- Covers a live brush terminal on the outside of a motor: 28 V, up to about 75 °C by estimate. Keeps fingers and dust away.
- Pulled off and pushed back by hand at every brush change, without loose fasteners.
- Datum: the top of the plastic brush holder, about 14 mm square with 3 mm corners.
- Holder: a recess 12 mm square with 2 mm corners, 1.5 mm deep.
- In the recess stands a brass collar, 7.4 mm across, its centre 1.24 mm off the middle and its top 0.2 mm below the datum. The cap must not press on it.
- No silicone: the machine has lenses nearby.

A part that insulates, seals and holds itself in place can be one piece of rubber. EPDM stands the temperature and contains no silicone.

The lid is 14 mm square and 1.2 mm thick, with a rounded top edge. Under it a rim 1.2 mm high enters the recess and stops 0.3 mm above its floor, so the lid always seats first. A bead round the rim is 0.3 mm larger than the recess on each side. Squeezed in, it grips and keeps dust out.

The brass collar reaches 4.94 mm from the middle on its offset side. The rim is about 0.8 mm thick, so its inside lies 5.2 mm from the middle, which leaves about 0.25 mm to the collar before the bead is squeezed. A trial fit must show that the rim does not bend in that far. The lid's underside stays flat, 0.2 mm above the brass.

It is transfer moulded, with the mould parted at the lid's underside. The bead is an undercut, but the soft ring strips out of the core.

CAD program (CadQuery, mm):

```python
"""Brush cap."""

import cadquery as cq

TIGHT = 0.03  # interference of a press fit
CAP_W = 14
CAP_R = 3
CAP_T = 1.2
RECESS_W = 12
CAP_RIM_T = 0.8
CAP_RIM_H = 1.2
BEAD_H, BEAD_GRIP = 0.9, 0.3  # the ring round the cap's rim, and how far the recess squeezes it a side
RECESS_R = CAP_R - (CAP_W - RECESS_W) / 2


def recess_block(beyond, height):
    return (
        cq.Workplane("XY", origin=(0, 0, -CAP_RIM_H))
        .rect(RECESS_W + 2 * beyond, RECESS_W + 2 * beyond)
        .extrude(height)
        .edges("|Z")
        .fillet(RECESS_R + beyond)
    )


cap = (
    cq.Workplane("XY")
    .rect(CAP_W, CAP_W)
    .extrude(CAP_T)
    .edges("|Z")
    .fillet(CAP_R)
    .faces(">Z")
    .edges()
    .fillet(CAP_T * 0.75)
)
bead = recess_block(BEAD_GRIP, BEAD_H).faces("|Z").edges().fillet(BEAD_GRIP * 0.8)
rim = (
    recess_block(TIGHT, CAP_RIM_H)
    .union(bead)
    .cut(recess_block(-CAP_RIM_T, CAP_RIM_H))
)

result = cap.union(rim)
```
